Design the glossy top cover of a toy quadcopter, 100,000 a year. Datum: body centre on the seam, x forward, z up, mm.

The lower shell is an X, 74 across the waists, with arms that narrow from 26 wide, 57 from the centre, to 15 wide at pods of radius 15 at (±80, ±80). At each:
- a 5.5 bearing tube rises on the axis to z 14;
- a 7 motor, 13.8 inboard, rises to z 15.5 with air and two leads beside it; its cap sits at z 11 on clips 2.8 wide, ±5.4 across;
- a guard sits at z 10.5, with 1.7 screws 5 outboard and ±6.6 across;
- two drive bosses end at z 4.1, radius 11.8, ±123° from outboard, for 1.4 screws from above;
- a lamp, 78 along the arm, back at z −0.1, needs holding down.

Eight 1.7 screws rise through towers: (36, ±21.5) to z 5, (−23, ±21.5) to z 11.7, and 87 along each arm to z 4.2. Each rotor lifts 0.44 N.

A glossy cover in this number is an ABS injection moulding. I keep the wall at 0.9 mm for weight and let every feature draw along z. The crown is 24 mm high in the middle and falls to 10 mm at the arm ends.

The melt enters from inside, under the crown, so no gate marks the gloss. It then runs about 137 mm along the skin to the far rim of a pod, 152 times the wall, which makes filling the main risk.

Each pod has a neck, 8 mm outside, that guides the bearing tube with 0.1 mm to spare at its top. A 9 mm hole leaves 1 mm of air round the motor, with a notch for its leads. Notches in the pod's shoulder put a 0.9 mm floor on the drive bosses, so their screws clamp it directly.

The shell screws bite in 3.4 mm bosses, cored right up to the skin to limit sink. Thirty-two upright slots vent the arms' flanks without slides in the mould.

The model, in FreeCAD:

```python
"""Upper shell."""

import math

import FreeCAD as App
import Part
from FreeCAD import Vector

ROTOR_XY = 80
ROTOR_R = ROTOR_XY * math.sqrt(2)
ARMS = {"front left": 45, "front right": -45, "rear right": -135, "rear left": 135}
WALL = 0.9
RIB = 0.9
DRAFT = 0.6
PLAY = 0.1
LEAD_IN = 0.5
WAIST, WAIST_RUN = 37, 8.5
ARM_RIM = ((45, 14), (64, 11.5), (84, 8.5), (104, 7.5))  # along the arm, half width
BACK = (24, 24, 16, 13.5, 12, 10)
BACK_FULL = (0.4, 0.5)  # fullness of crown and flank
RIDGE_LAG, FLANK_LEAN = 6, 0.035
VENTS, VENT_FIRST, VENT_PITCH, VENT_IN, VENT_SILL, VENT_W, VENT_L, VENT_SLANT = 4, 51.5, 3.5, 7.5, 4.7, 1.1, 10, 25
LINE_W, LINE_DEPTH, LINE_RING = 0.6, 0.2, 75
PANEL_LINE = ((17, 5), (28, 18), (42, 42), (50, 56))
PANEL_APEX = 1.9
SPRUE_D, SPRUE_STUB = 2, 0.55  # the upper shell is fed from inside, and the sprue is drilled off under the crown
SMALL_CLEAR_D = 1.6
SCREW_D = 1.7
PILOT_D = 1.35
BOSS_D = 3.6
PILOT_DEPTH = 5.2
ARM_SCREW = 87
SKID_SOCKETS = [(x, y) for x in (36, -23) for y in (21.5, -21.5)]  # shell screw wells that also take the optional skids
TOWER_TOPS = (5, 5, 11.7, 11.7, 4.2, 4.2, 4.2, 4.2)  # the wells rise to meet short bosses, which are cored to the skin
POD_R, POD_TOP, POD_SHOULDER = 15, 10.5, 5.5
LOBE_R, LOBE_TOP = 7.4, 11
NECK_D, NECK_TOP = 8, 14
NOTCH_ANGLE, NOTCH_R, NOTCH_W, NOTCH_Z = 123, 11.8, 4.4, 5
LEG_W, LEG_Y = 2.8, 5.4  # the cap's two clips, which unhook when they are pinched
MOTOR_HOLE_D, WIRE_NOTCH_R, WIRE_NOTCH_W = 9, 5.9, 3.4  # cooling air goes down round the can, and out through the lower shell's floor
MODULE = 0.4
PINION_TEETH = 9
WHEEL_TEETH = 60
CENTRES = MODULE * (PINION_TEETH + WHEEL_TEETH) / 2
TUBE_D = 5.5
GUARD_SCREWS = ((5, 6.6), (5, -6.6))
LAMP_AT = 78
LAMP_SEAT = -2
LED_D = 3
LED_FLANGE_H = 1
LED_BACK = LAMP_SEAT + WALL + LED_FLANGE_H


def at(x, y, angle=0):
    return App.Placement(Vector(x, y, 0), App.Rotation(Vector(0, 0, 1), angle))


def placed(shape, place):
    return shape.transformed(place.toMatrix())


ARM_PLACES = [at(0, 0, a) for a in ARMS.values()]
PODS = [arm * at(ROTOR_R, 0) for arm in ARM_PLACES]
NOTCHES = [at(0, 0, side * NOTCH_ANGLE) * at(NOTCH_R, 0) for side in (1, -1)]
SHELL_SCREWS = [at(x, y) for x, y in SKID_SOCKETS] + [arm * at(ARM_SCREW, 0) for arm in ARM_PLACES]


def lean(height, draft=DRAFT):
    return abs(height) * math.tan(math.radians(draft))


def post(d, z0, z1, draft=DRAFT):
    """A round boss or core pin, d across at z0, narrowing toward z1 (widening, if the draft is negative)."""
    base, axis = Vector(0, 0, z0), Vector(0, 0, z1 - z0)
    if not draft:
        return Part.makeCylinder(d / 2, abs(z1 - z0), base, axis)
    return Part.makeCone(d / 2, d / 2 - lean(z1 - z0, draft), abs(z1 - z0), base, axis)


def slab(x0, x1, y0, y1, z0, z1, draft=DRAFT):
    """A rib or pocket with these sides at z0, narrowing toward z1 (widening, if the draft is negative)."""
    (x0, x1), (y0, y1), e = sorted((x0, x1)), sorted((y0, y1)), lean(z1 - z0, draft)
    near = [Vector(x0, y0, z0), Vector(x1, y0, z0), Vector(x1, y1, z0), Vector(x0, y1, z0)]
    far = [Vector(x0 + e, y0 + e, z1), Vector(x1 - e, y0 + e, z1), Vector(x1 - e, y1 - e, z1), Vector(x0 + e, y1 - e, z1)]
    sides = [[near[k - 1], near[k], far[k], far[k - 1]] for k in range(4)]
    return sewn([Part.Face(Part.makePolygon(corners + corners[:1])) for corners in (near, far, *sides)])


def sewn(faces):
    return Part.Solid(Part.makeShell(faces))


def bezier_edge(poles):
    curve = Part.BezierCurve()
    curve.setPoles(poles)
    return curve.toShape()


def bezier_face(rows):
    surface = Part.BezierSurface()
    surface.increase(len(rows) - 1, len(rows[0]) - 1)
    for i, row in enumerate(rows, 1):
        for j, pole in enumerate(row, 1):
            surface.setPole(i, j, pole)
    return surface.toShape()


def hull(inset=0.0):
    """The X-shaped body above the seam, inset from its outer face."""
    crown, flank = BACK_FULL
    waist = (WAIST - inset) / math.sqrt(2)
    rim = [Vector(waist, waist, 0), Vector(waist + WAIST_RUN, waist - WAIST_RUN, 0), *(Vector(s, w, 0) for s, w in ARM_RIM)]
    net = []
    for k, (edge, height) in enumerate(zip(rim, BACK)):
        height -= inset
        out = Vector(math.sqrt(0.5), math.sqrt(0.5), 0) if k < 2 else Vector(0, 1, 0)
        if k >= 2:
            run = rim[min(k + 1, len(rim) - 1)] - rim[k - 1]
            edge = edge - out * (inset * run.Length / run.x)
        ridge = crown * edge.x if k < 2 else edge.x - RIDGE_LAG * (k == 2)
        net.append([Vector(ridge if k else 0, 0, height), Vector(ridge, crown * edge.y, height),
                    edge - out * (FLANK_LEAN * flank * height) + Vector(0, 0, flank * height), edge])
    faces, outline = [], []
    for arm in ARM_PLACES:
        left, right = [[[arm.multVec(Vector(p.x, side * p.y, p.z)) for p in row] for row in net] for side in (1, -1)]
        tip = Part.makeLine(left[-1][-1], right[-1][-1])
        faces += [bezier_face(left), bezier_face(right)]
        faces.append(Part.Face(Part.Wire([bezier_edge(left[-1]), tip, bezier_edge(right[-1])])))
        outline += [bezier_edge([row[-1] for row in left]), tip, bezier_edge([row[-1] for row in reversed(right)])]
    return sewn([*faces, Part.Face(Part.Wire(outline))])


def upper_skin(inset=0.0):
    top = POD_TOP - inset
    dome = post(2 * (POD_R - inset), 0, top, 2)
    dome = dome.makeFillet(POD_SHOULDER - inset, [e for e in dome.Edges if e.CenterOfMass.z > top - 0.01])
    lobe = post(2 * (LOBE_R - inset), 0, LOBE_TOP - inset, 1.5)
    dome = dome.fuse(lobe.translated(Vector(-CENTRES, 0, 0))).removeSplitter()
    return hull(inset).fuse([placed(dome, pod) for pod in PODS]).removeSplitter()


def upper_openings():
    """The vents in the arms' flanks and the screw notches in the pods' shoulders."""
    vent = slab(-VENT_W / 2, VENT_W / 2, 0, VENT_L, VENT_SILL, BACK[0], -1.5)
    notch = slab(-NOTCH_W / 2, POD_R - NOTCH_R + 1, -NOTCH_W / 2, NOTCH_W / 2, NOTCH_Z, POD_TOP + 1, -1.5)
    flanks = [at(VENT_FIRST + k * VENT_PITCH, side * VENT_IN, VENT_SLANT if side > 0 else 180 - VENT_SLANT)
              for k in range(VENTS) for side in (1, -1)]
    return ([placed(vent, arm * flank) for arm in ARM_PLACES for flank in flanks]
            + [placed(notch, pod * place) for pod in PODS for place in NOTCHES])


def neck_bore():
    bore = post(TUBE_D + 2 * PLAY, NECK_TOP, POD_TOP - 2 * WALL, -DRAFT)
    return bore.fuse(post(TUBE_D + PLAY, POD_TOP - WALL + 2 * LEAD_IN, POD_TOP - 2 * WALL, -35)).removeSplitter()


def motor_hole():
    z, height = LOBE_TOP - 2 * WALL, 3 * WALL
    can = Part.makeCylinder(MOTOR_HOLE_D / 2, height, Vector(-CENTRES, 0, z))
    wires = Part.makeBox(WIRE_NOTCH_R, WIRE_NOTCH_W, height, Vector(-CENTRES - WIRE_NOTCH_R, -WIRE_NOTCH_W / 2, z))
    wires = wires.makeFillet(1, [e for e in wires.Edges if e.BoundBox.ZLength > WALL])
    leg_w, leg_y = LEG_W + 3 * PLAY, LEG_Y + PLAY
    legs = Part.makeBox(leg_w, 2 * leg_y, height, Vector(-CENTRES - leg_w / 2, -leg_y, z))
    return can.fuse([wires, legs]).removeSplitter()


def panel_bow(side):
    points = [(-x, side * y) for x, y in PANEL_LINE[::-1]] + [(0, side * PANEL_APEX)] + [(x, side * y) for x, y in PANEL_LINE]
    curve = Part.BSplineCurve()
    curve.interpolate([Vector(x, y, -1) for x, y in points])
    bow = curve.toShape()
    start = bow.valueAt(bow.FirstParameter)
    across = Vector(0, 0, 1).cross(bow.tangentAt(bow.FirstParameter)) * (LINE_W / 2)
    pen = Part.makeLine(start - across, start + across)
    band = Part.Wire([bow]).makePipeShell([Part.Wire([pen])], False, False)
    return Part.Face(band.Faces[0].OuterWire).extrude(Vector(0, 0, BACK[0] + 2))


room = upper_skin(WALL)
room = room.cut([placed(post(2 * SCREW_D, foot, BACK[0], -DRAFT).cut(post(PILOT_D, foot, BACK[0], 0)), place)
                 for place, foot in zip(SHELL_SCREWS, TOWER_TOPS)])
crown = BACK[0] - WALL
room = room.cut(post(SPRUE_D, BACK[0], crown - SPRUE_STUB, 1).cut(post(SPRUE_D, crown - SPRUE_STUB, crown, 59)))
# stands between the lamp's leads, and keeps lamp and lens down
lamp_rib = slab(-LED_D / 3, LED_D / 3, -RIB / 2, RIB / 2, LED_BACK + PLAY, BACK[0], -DRAFT)
room = room.cut([placed(lamp_rib, arm * at(LAMP_AT, 0)) for arm in ARM_PLACES])
boss = post(BOSS_D, POD_TOP - PILOT_DEPTH, POD_TOP, -DRAFT)
room = room.cut([placed(boss, pod * at(x, y)) for pod in PODS for x, y in GUARD_SCREWS])
half = NOTCH_W / 2 + WALL
notch_wall = slab(-half, POD_R - NOTCH_R + 1, -half, half, NOTCH_Z - WALL, POD_TOP, -1.5)
room = room.cut([placed(notch_wall, pod * place) for pod in PODS for place in NOTCHES])

# panel lines: a ring round each arm, and a bow from front arm to rear arm
ring = Part.makeBox(LINE_W, 2 * POD_R, BACK[0] + 2, Vector(LINE_RING - LINE_W / 2, -POD_R, -1))
lines = panel_bow(1).fuse([panel_bow(-1)] + [placed(ring, arm) for arm in ARM_PLACES]).removeSplitter()
lines = lines.cut(hull(LINE_DEPTH))

shell = upper_skin().cut(lines)
neck = post(NECK_D, NECK_TOP, POD_TOP - WALL / 2, -1)
shell = shell.fuse([placed(neck, pod) for pod in PODS]).removeSplitter()
shell = shell.cut(room)
shell = shell.cut(upper_openings())
holes = [neck_bore(), motor_hole()]
holes += [placed(post(PILOT_D, POD_TOP + 1, POD_TOP - PILOT_DEPTH - 1, 0), at(x, y)) for x, y in GUARD_SCREWS]
holes += [placed(post(SMALL_CLEAR_D, NOTCH_Z + 1, NOTCH_Z - 2 * WALL, 0), place) for place in NOTCHES]
shell = shell.cut([placed(hole, pod) for pod in PODS for hole in holes])

result = shell.removeSplitter()
Part.show(result)
```
